- Carries a gear inside a gearbox and a belt pulley above its cover, and makes them turn together.
- Heights from the face on which the gearbox stands; that face also stops the shaft's foot.
- Lower bearing: plastic bore 2.2 mm, height 0 to 1.5.
- Gear: bore 1.95 mm, height 5.2 to 11.9, fitted from below.
- Upper bearing: plastic bore 3.2 mm, height 12 to 14.
- Pulley: bore 1.95 mm, height 14.1 to 21.1, fitted from above after the cover.
- End play 0.2 mm, without shims or clips.
- 316 rpm. Torque to the pulley up to 7 N mm, when both belts slip.
- 200,000 a year, greased, indoors.

The two hubs need fixed stops, and the upper bearing lies exactly between them. One collar does both jobs: 3 mm across and 2.2 mm long, it runs in the bearing and stops a hub at each end. The bearing is 2 mm long, so the end play comes out at 0.2 mm with no clip or shim.

The foot's length matters for this. When the pulley is pressed on, the shaft sinks 0.1 mm until its foot stands on the face below. The collar's top then comes level with the bearing's, and the play is 0.2 mm. With a foot 0.1 mm shorter, the collar's top would lie 0.1 mm under the bearing's; the pulley would stop on the bearing instead, and the play would be 0.3 mm.

The rest is 2 mm in diameter, and the whole shaft is 21 mm long. Torsion is only 16 x 7/(π x 2³) = 4.5 MPa, so soft heading steel is strong enough.

Turning would cut the whole length down from 3 mm bar. Heading starts from 2 mm wire and wastes almost nothing, which counts at this volume. The collar takes 15.6/3.14 = 5 mm of wire, or 2.5 diameters, long enough to buckle in a single blow; it is gathered first and then upset.

The seats are knurled for grip. Small cones at the collar's roots lie within the hubs' lead-ins, so the hubs seat flat.

The part in CadQuery (millimetres):

```python
"""Pulley shaft. Heights are taken from the floor under the product; the face on which the gearbox stands is at WELL_Z."""

import cadquery as cq

LEAD = 0.3
WELL_Z = 31.5
PIN_D = 2
SHAFT_D = 3
GEAR_HIGH = 43.4
PULLEY_Z = 45.6
BELT_Z = 50.4

PULLEY_TOP = BELT_Z + 2.2


def shaft_section(d, z0, z1):
    return [(0, z0), (d / 2 - LEAD, z0), (d / 2, z0 + LEAD), (d / 2, z1 - LEAD), (d / 2 - LEAD, z1), (0, z1)]


def stepped(section, d, z0, z1):
    """A shaft's section with a collar of diameter d; its roots lie within the lead-ins of the hubs that stop on it."""
    r, k = max(p[0] for p in section), sum(p[1] < z0 for p in section)
    return [*section[:k], (r, z0 - 0.2), (r + 0.2, z0), (d / 2, z0), (d / 2, z1), (r + 0.2, z1), (r, z1 + 0.2), *section[k:]]


# The foot stands on the face below while the pulley is pressed on; the collar is then level with the bearing's top
PULLEY_SHAFT = stepped(shaft_section(PIN_D, WELL_Z + 0.1, PULLEY_TOP), SHAFT_D, GEAR_HIGH, PULLEY_Z)

result = cq.Workplane("XZ").polyline(PULLEY_SHAFT).close().revolve(360, (0, 0), (0, 1))
```
